- The top face of a pump box that a patient works with one healthy hand.
- It lies in a recess 67.8 × 101.8 mm and 1.5 mm deep, with corners of 10.9 mm radius, on a 2 mm deck with openings.
- From the recess's centre, y toward the rear: three touch electrodes press up from below at (0, 2), (0, −16) and (0, −34), each on a 9 mm spring.
- A lit two-digit display, 25 × 19 mm, lies 1 mm below at (0, 26), and a charge light at (−17, 33.5).
- The digits must be read when lit and not be noticed when dark.
- Fingers must find the keys by feel. The face is wiped clean.
- 50,000 a year.

Touch keys and a display that vanishes when dark allow one closed sheet with no holes, which is also the easiest to wipe. Smoked polycarbonate looks black, yet lets the lit digits and the charge light through. It is injection-moulded, with a wide gate at an edge that the recess hides.

The panel is 1.5 mm thick, flush with the rim, and 0.1 mm smaller than the recess all round. It is bonded to the deck.

Each key is marked by a ring-shaped groove 15.5 mm across, 1.4 mm wide and 0.5 mm deep. A fingertip finds it, and 1 mm of plastic is left underneath. Inside the ring the sheet keeps its full thickness, flat against the electrode. At 18 mm pitch, 2.5 mm of plain surface separates one ring from the next.

The model, in CadQuery:

```python
"""Face panel. Smoked: it looks black, and the lit display shines through it."""

import math
import cadquery as cq

BOX_W = 72
BOX_L = 106
BOX_H = 48
BOX_R = 13
BOX_DRAFT = 0.5
RIM = 1.7
PANEL_T = 1.5
KEY_D, KEY_PITCH = 15.5, 18
KEYS = [(0, 2 - k * KEY_PITCH) for k in range(3)]


def box_plan(inset, z=0):
    """The box's outline at the height z, so far inside its skin."""
    inset += z * math.tan(math.radians(BOX_DRAFT))
    plan = cq.Sketch().rect(BOX_W - 2 * inset, BOX_L - 2 * inset).vertices().fillet(BOX_R - inset)
    return cq.Workplane("XY", origin=(0, 0, z)).placeSketch(plan)


panel = box_plan(RIM + 0.1, BOX_H).extrude(-PANEL_T).translate((0, 0, -BOX_H))

# a finger finds each touch key by its ring
ring = (
    cq.Workplane("XZ")
    .polyline([(KEY_D / 2 - 1.4, 0), (KEY_D / 2 - 0.7, -0.5), (KEY_D / 2, 0)])
    .close()
    .revolve(360, (0, 0, 0), (0, 1, 0))
)
for x, y in KEYS:
    panel = panel.cut(ring.translate((x, y, 0)))

result = panel
```
